Job: take the drive from a servo's motor pinion and pass it to a small steel pinion on the wheel's own axis. Heights start at the wheel's lower thrust face.

- Motor pinion: brass, 9 teeth, module 0.3, 20 degrees, profile shift +0.5, axis 8.25 mm away, 17.5 mN m stalled, 14,500 rpm.
- Coaxial pinion: 11 teeth, module 0.3, shift +0.5. Its lower 1.2 mm is turned down to 3.5 mm across, which leaves stubs of the teeth. The joint must pass 89 mN m and stay concentric.
- A fixed post stands 7.25 mm from the axis, and another gear turns 1.55 mm above the thrust face.
- Backlash must absorb 0.044 mm of error from moulded seats.
- Quantity: 200,000 a year.

Twice the centre distance over the module gives 55 teeth, so the wheel has 46. Its shift of -0.5 balances the pinion's. The tip circle is 14.1 mm, 0.2 mm clear of the post.

The tooth load is only 13 N. I still choose case-hardened 16MnCr5: against brass at this speed a hard, smooth wheel keeps the wear on the cheap pinion. The blank is turned from bar, broached, hobbed and hardened.

The hole has the shape of the pinion's eleven stubs, 0.02 mm tight. Torque therefore goes through tooth flanks and does not rely on friction: 89 / 1.6 = 56 N, shared by eleven stubs.

A plain disc 1.2 mm thick matches the stubs' length and leaves 0.35 mm below the next gear. The teeth are thinned by 0.05 mm for backlash, which alone covers the seats' error.

The model, in build123d:

```python
"""First wheel."""

import math
from collections import namedtuple
from build123d import *

Gear = namedtuple("Gear", "module teeth shift tip_d pressure_angle backlash", defaults=(20, 0.02))
WHEEL_1 = Gear(0.3, 46, -0.5, 14.1, backlash=0.05)
PINION_1 = Gear(0.3, 11, 0.5, 4.15)
FACE_1 = 1.2
STUB_1_D = 3.5
STUB_GRIP = 0.02


def polar(radius, angle):
    return radius * math.cos(math.radians(angle)), radius * math.sin(math.radians(angle))


def root_d(gear):
    return gear.module * (gear.teeth - 2.5 + 2 * gear.shift)


def toothed(gear, turn=0, tip_d=None, grip=0):
    """Involute teeth, the first centred `turn` degrees from +X. tip_d cuts them down to stubs, and grip thins them."""
    alpha, pitch_r = math.radians(gear.pressure_angle), gear.module * gear.teeth / 2
    base_r, root_r, tip_r = pitch_r * math.cos(alpha), (root_d(gear) - grip) / 2, ((tip_d or gear.tip_d) - grip) / 2
    thickness = gear.module * (math.pi / 2 + 2 * gear.shift * math.tan(alpha)) - gear.backlash - grip

    def half_angle(r):
        roll = math.acos(min(base_r / r, 1))
        return math.degrees(thickness / 2 / pitch_r + math.tan(alpha) - alpha - math.tan(roll) + roll)

    radii = [root_r + (tip_r - root_r) * k / 4 for k in range(5)]
    step = 360 / gear.teeth
    with BuildSketch() as sketch:
        with BuildLine():
            for middle in (turn + k * step for k in range(gear.teeth)):
                rise = [polar(r, middle - half_angle(r)) for r in radii]
                fall = [polar(r, middle + half_angle(r)) for r in reversed(radii)]
                Spline(rise)
                ThreePointArc(rise[-1], polar(tip_r, middle), fall[0])
                Spline(fall)
                ThreePointArc(fall[-1], polar(root_r, middle + step / 2), polar(root_r, middle + step - half_angle(root_r)))
        make_face()
    return sketch.sketch


gear = WHEEL_1
face = FACE_1
mate = PINION_1
stub_d = STUB_1_D

with BuildPart() as part:
    extrude(toothed(gear, 180 / gear.teeth), face)
    extrude(toothed(mate, tip_d=stub_d, grip=STUB_GRIP), face, mode=Mode.SUBTRACT)

result = part.part
```
